On our incomer cubicles the relay box is narrower than the cubicle: 747 mm against 1,122 between the side sheets. Something has to carry the box and shut off the high-voltage compartment below and behind it, over the full width. We need 80 a year, two for each building.

Take the middle of the box's front edge, at its underside, as the datum. The box is 450 deep and 860 high, and weighs about 65 kg with its sides, door and gear. The cubicle's roof starts at its rear top edge. An upright apron sheet ends 2 mm below the datum, 10 mm behind the front.

Wiring passes into the box at these places:
- Floor: a slot 40 wide, its end centres 110 and 320 to the right, 110 back.
- Back: windows 20 x 28 at 335 left and right, 100 up, and 335 right, 180 up.
- Back: 4.8 mm screw tips come through at ±318, 560 up.

Indoors, +5 to +45 °C.

Floor and back are one sheet with a single fold, so there is no seam between the relay box and the high-voltage space. The sheet is 1,122 mm wide and reaches both side sheets, to which it is welded. It also closes the strips of about 187 mm left and right of the box.

I use 2 mm galvanised steel, laser-cut and folded, which needs no paint indoors. The 65 kg don't hang on the floor sheet alone. The upright back stiffens its rear edge, and the apron stands under it just behind the front. That is why the front edge can stay flat.

The floor is 452 mm deep, so the back's front face touches the box at 450. The back rises 860 mm to the roof.

The three windows repeat those of the box, and the two wiring holes lie under the ends of its floor slot, so each lead passes both sheets in a straight line. The two screw holes are 6.6 mm: the 4.8 mm screws bite in the box alone and pass freely here, even if the sheets are slightly out of line.

The floor has two 16 mm holes at the end centres of the box's slot, each with a rubber grommet of 12 mm bore. A slot like the box's would be 250 x 40 mm overall, and the two thin bundles of leads would fill little of it. With the box's door open on a live cubicle, a hand or a tool could go through toward bare 10 kV parts about half a metre away. The thicker bundle, four leads of 1.5 mm², measures about 7 mm, which leaves a gap of about 5 mm in its grommet. That stops a finger, and only a thin tool about half a metre long could still reach those parts. The grommets are pushed in after welding, and their upper rims lie inside the box's 40 mm slot.

The model, in CadQuery:

```python
"""Relay shelf. Carries an incomer's relay box, which is narrower than its cubicle.

x runs to the right from the cubicle's middle, y to the back, and z up from the floor.
The datum, the middle of the box's front edge at its underside, lies at (0, -90, 1240).
"""

import cadquery as cq

SIDES = (-1, 1)
CLEAR = {5: 5.5, 6: 6.6, 8: 9, 10: 11, 12: 13.5, 16: 17.5}  # clearance holes by screw size
WIDE_BAY = 1125
HEIGHT = 2100
SIDE_T = 3
SHEET = 2
FRONT = {WIDE_BAY: -90}
RELAY_Z = 1240
RELAY_DEPTH = 450
TERMINAL_SCREW = 318
TERMINAL_Z = 1800
FLOOR_SLOT_X = (110, 320)  # end centres of the slot in the relay box's floor
FLOOR_SLOT_Y = 110
FLOOR_HOLE = 16  # for a rubber grommet of 12 mm bore
LEAD_X = 335
LEAD_Z = 1340
LEAD_HOLE = 20
LEAD_ROOT = 14
LEAD_ENTRIES = {-1: (-LEAD_X, LEAD_Z), 0: (LEAD_X, LEAD_Z + 4 * LEAD_HOLE), 1: (LEAD_X, LEAD_Z)}  # into the relay box, by phase


def inner(bay):
    """Half the clear width between a cubicle's side sheets."""
    return bay / 2 - SIDE_T / 2


def floor_holes(front=0):
    """Under the ends of the relay box's slot; too small for a hand."""
    return (
        cq.Workplane("XY")
        .pushPoints([(x, front + FLOOR_SLOT_Y) for x in FLOOR_SLOT_X])
        .circle(FLOOR_HOLE / 2)
        .extrude(RELAY_Z)
    )


def relay_back_holes(screw, back):
    """For the terminal strip's screws, and the leads of the current transformers."""
    plane = cq.Workplane("XZ", origin=(0, back + 2 * SHEET, 0))
    screws = (
        plane.pushPoints([(s * TERMINAL_SCREW, TERMINAL_Z) for s in SIDES])
        .circle(screw / 2)
        .extrude(3 * SHEET)
    )
    leads = (
        plane.pushPoints(list(LEAD_ENTRIES.values()))
        .rect(LEAD_HOLE, 2 * LEAD_ROOT)
        .extrude(3 * SHEET)
        .edges("|Y")
        .fillet(3)
    )
    return screws.union(leads)


front = FRONT[WIDE_BAY]
back = front + RELAY_DEPTH
shelf = (
    cq.Workplane("YZ")
    .moveTo(front, RELAY_Z - SHEET)
    .lineTo(back - SHEET, RELAY_Z - SHEET)
    .tangentArcPoint((back + SHEET, RELAY_Z + SHEET), relative=False)
    .lineTo(back + SHEET, HEIGHT)
    .lineTo(back, HEIGHT)
    .lineTo(back, RELAY_Z + SHEET)
    .tangentArcPoint((back - SHEET, RELAY_Z), relative=False)
    .lineTo(front, RELAY_Z)
    .close()
    .extrude(inner(WIDE_BAY), both=True)
    .cut(floor_holes(front))
    .cut(relay_back_holes(CLEAR[6], back))
)

result = shelf
```
